This cover closes the cylinder of a pneumatic gripper and lies on the robot's adapter. Datum: its joint face with the Ø161 housing; angles from jaw 1.

- Cylinder mouth Ø131, 8 bar, sealed outside the mouth by the housing's O-ring.
- The piston stops 3 mm inside the mouth on a ring Ø66 to Ø100; its Ø66 crown stands 2.5 mm further out.
- Housing: six M6 threads on Ø145, from 30° every 60°; a 5 mm dowel at 45° on Ø146, 2.7 mm proud.
- Adapter: M8 bolts at 60, 180 and 300°, 6 mm dowels at 105 and 285°, all on Ø146.
- Air passes at 165 and 195° on Ø145, with a 5 x 1.5 O-ring on the adapter side and another seated in the housing's joint face; M5 x 5 set screws shut it when unused.
- Switches pass at 0, 120 and 240° (8 mm, r 81.5) and at 75 and 315° (4 mm, r 70.6).

The set screws fix the thickness. Under a 1.15 mm deep O-ring seat, a 5 mm long screw sunk 0.2 mm needs 6.35 mm, so the plate is 6.5 mm thick.

A spigot 3 mm long and Ø130.9 centres the cover in the cylinder and gives the piston its stop. A dish of Ø67, 3 mm deep, clears the crown by 0.5 mm and still leaves 6.5 mm in the middle. At 8 bar, with no adapter behind it, a disc of that thickness, simply supported on the screws' circle, sees about 1.25 x 0.8 x (72.5 / 6.5)² = 124 MPa, which 7075-T6 carries easily.

The round faces are turned from bar and the holes and switch notches milled. Countersunk M6 screws lie 0.2 mm below the robot face, so the adapter sits flat. Hard anodising protects the stop; the threads and reamed bores are plugged during it.

CAD program (build123d, mm):

```python
"""Rear cover. Origin: the middle of the face that lies on the housing."""

from math import radians, tan
from build123d import *

JAW_ANGLES = (0, 120, 240)
FLANK_ANGLES = (60, 180, 300)
FRONT = 180
DRUM_D = 161
SEAM_Z = 74.5
HEIGHT = 81
BREAK = 0.3
SEAM_EDGE = 0.2
BOLT_R, BOLT_D = 73, 9  # ISO 273 clearance for the three M8 mounting bolts
MOUTH_D = 131
SEAL_SEAT_DEPTH = 1.15
PORT_SPREAD = 15
PORTS = PORT_A, PORT_B = FRONT + PORT_SPREAD, FRONT - PORT_SPREAD
AIR_R = 72.5
AIR_SEAT_D = 8.2
FEED_M = 5
COVER_T = HEIGHT - SEAM_Z
SPIGOT_L, SPIGOT_PLAY = 3, 0.1
REAR_SCREW_R = 72.5
REAR_SCREW_ANGLES = range(30, 360, 60)
DOWEL_D = 5
DOWEL_ANGLE = 45
DOWEL_SOCKET = 3.2
DOWEL_DRILL, DOWEL_FIT, CHIP_ROOM = 4.8, 0.02, 0.8  # reamed under in the housing and over in the cover
LOCATOR_D, LOCATOR_ANGLES = 6, (105, 285)  # H7 for the adapter's ISO 8734 dowels
SINK = 0.2  # screw heads lie this far under the robot face
NOTCH_R, NOTCH_D = 82, 13
C_ANGLES, C_R, C_D, C_WAY_R, C_WAY_W = (75, 315), 70.6, 4.2, 72, 13
CROWN_D, CROWN_H, CROWN_GAP = 66, 2.5, 0.5  # lies in a dish of the rear cover
CLEAR = {3: 3.4, 6: 6.6, 10: 11}
HEAD = 2.24
DRILL_POINT = 140
LOW = (Align.CENTER, Align.CENTER, Align.MIN)
HIGH = (Align.CENTER, Align.CENTER, Align.MAX)


def around(r, angles, z=0):
    """Places on a circle, each with its X pointing outward."""
    return [Rot(0, 0, a) * Pos(r, 0, z) for a in angles]


def from_below(r, angles, z):
    return [place * Rot(180, 0, 0) for place in around(r, angles, z)]


def point_length(d):
    return d / 2 / tan(radians(DRILL_POINT / 2))


def turned(profile):
    """A solid of revolution about Z from (radius, height) corners."""
    with BuildPart() as solid:
        with BuildSketch(Plane.XZ):
            Polygon(*profile, align=None)
        revolve(axis=Axis.Z)
    return solid.part


def blind_hole(d, depth):
    return turned([(0, 0), (0, -depth - point_length(d)), (d / 2, -depth), (d / 2, 0)])


def c_grooves():
    with BuildSketch() as grooves:
        with Locations(around(C_R, C_ANGLES)):
            Circle(C_D / 2)
        with Locations(around(C_WAY_R + C_WAY_W, C_ANGLES)):
            SlotOverall(2 * C_WAY_W, C_WAY_W)
    return grooves.sketch


rim, spigot = DRUM_D / 2, (MOUTH_D - SPIGOT_PLAY) / 2
with BuildPart() as cover:
    add(turned([(0, -SPIGOT_L), (spigot - BREAK, -SPIGOT_L), (spigot, BREAK - SPIGOT_L), (spigot, 0), (rim - SEAM_EDGE, 0),
                (rim, SEAM_EDGE), (rim, COVER_T - SEAM_EDGE), (rim - SEAM_EDGE, COVER_T), (0, COVER_T)]))
    with Locations((0, 0, -SPIGOT_L)):
        Cylinder(CROWN_D / 2 + CROWN_GAP, CROWN_H + CROWN_GAP, align=LOW, mode=Mode.SUBTRACT)
    with BuildSketch():
        add(c_grooves())
        with Locations(around(NOTCH_R, JAW_ANGLES)):
            Circle(NOTCH_D / 2)
        with Locations(around(BOLT_R, FLANK_ANGLES)):
            Circle(BOLT_D / 2)
        with Locations(around(BOLT_R, LOCATOR_ANGLES)):
            Circle(LOCATOR_D / 2)
    extrude(amount=COVER_T, mode=Mode.SUBTRACT)
    with Locations(around(AIR_R, PORTS, COVER_T)):  # M5 ports with O-ring seats, for a feed through the adapter
        CounterBoreHole(FEED_M / 2, AIR_SEAT_D / 2, SEAL_SEAT_DEPTH)
    with Locations(around(REAR_SCREW_R, REAR_SCREW_ANGLES, COVER_T)):
        CounterSinkHole(CLEAR[6] / 2, HEAD * 6 / 2 + SINK, counter_sink_angle=90)
    with Locations(from_below(BOLT_R, [DOWEL_ANGLE], 0)):
        Cylinder((DOWEL_D + DOWEL_FIT) / 2, DOWEL_SOCKET, align=HIGH, mode=Mode.SUBTRACT)
        add(blind_hole(DOWEL_DRILL, DOWEL_SOCKET + CHIP_ROOM), mode=Mode.SUBTRACT)

result = cover.part
```
